- Joins a drone's landing leg to its hub. Datum: hub axis, x out along the leg, z = 0 midway between the hub's plates.
- Hub plates lie above and below, with inner faces at z = ±13 mm. M3 bolts pass down through them at (57, ±7.5) and (73, 0).
- The leg's two side plates have inner faces at y = ±13. M3 bolts cross them at x = 65, z = 0 and at x = 80, z = ±7.5.
- Room runs from x = 51, where the arm clamps' corners end, to the hub's edge at 87.
- A hard landing bends the joint with 35 N m in the plane of the leg.
- Every gram counts; dry outdoor use.
- 600 a year.

Six bolts in two directions have to miss each other in a space 26 mm square, and the piece must fill that space to keep both pairs of plates apart. A solid block does this best: 33 x 26 x 26 mm, from x = 52 to 85. The end holes keep 3.4 mm of edge, and crossing holes stay at least 3.8 mm apart.

The stresses are low enough for plastic. Pressed between the hub plates, the block sees 35,000 x 6/(26 x 33²) = 7.4 MPa. The most loaded cross bolt brings about 1,330 N, an average of 17 MPa over its length. Acetal yields above 60 MPa, weighs half as much as aluminium and mills cleanly to size.

It is milled on both sides, and the cross holes are drilled in a jig. All holes are 3.2 mm. The four upright edges have a 2 mm radius.

The part in FreeCAD (millimetres):

```python
"""Leg block."""

import FreeCAD as App
import Part
from FreeCAD import Vector

GAP = 26  # between every pair of plates or cheeks
M3_CLOSE = 3.2
CHEEK_CORNER = 2
BLOCK_START, BLOCK_L = 52, 33
BLOCK_UPRIGHTS = ((57, 7.5), (57, -7.5), (73, 0))  # x, y
BLOCK_CROSS = ((65, 0), (80, 7.5), (80, -7.5))  # x, height over the arms' plane

block = Part.makeBox(BLOCK_L, GAP, GAP, Vector(BLOCK_START, -GAP / 2, -GAP / 2))
uprights = [e for e in block.Edges if e.BoundBox.ZLength > GAP / 2]
block = block.makeFillet(CHEEK_CORNER, uprights)

holes = [
    Part.makeCylinder(M3_CLOSE / 2, GAP + 2, Vector(x, y, -GAP / 2 - 1))
    for x, y in BLOCK_UPRIGHTS
]
holes += [
    Part.makeCylinder(M3_CLOSE / 2, GAP + 2, Vector(x, -GAP / 2 - 1, z), Vector(0, 1, 0))
    for x, z in BLOCK_CROSS
]

result = block.cut(holes)
Part.show(result)
```
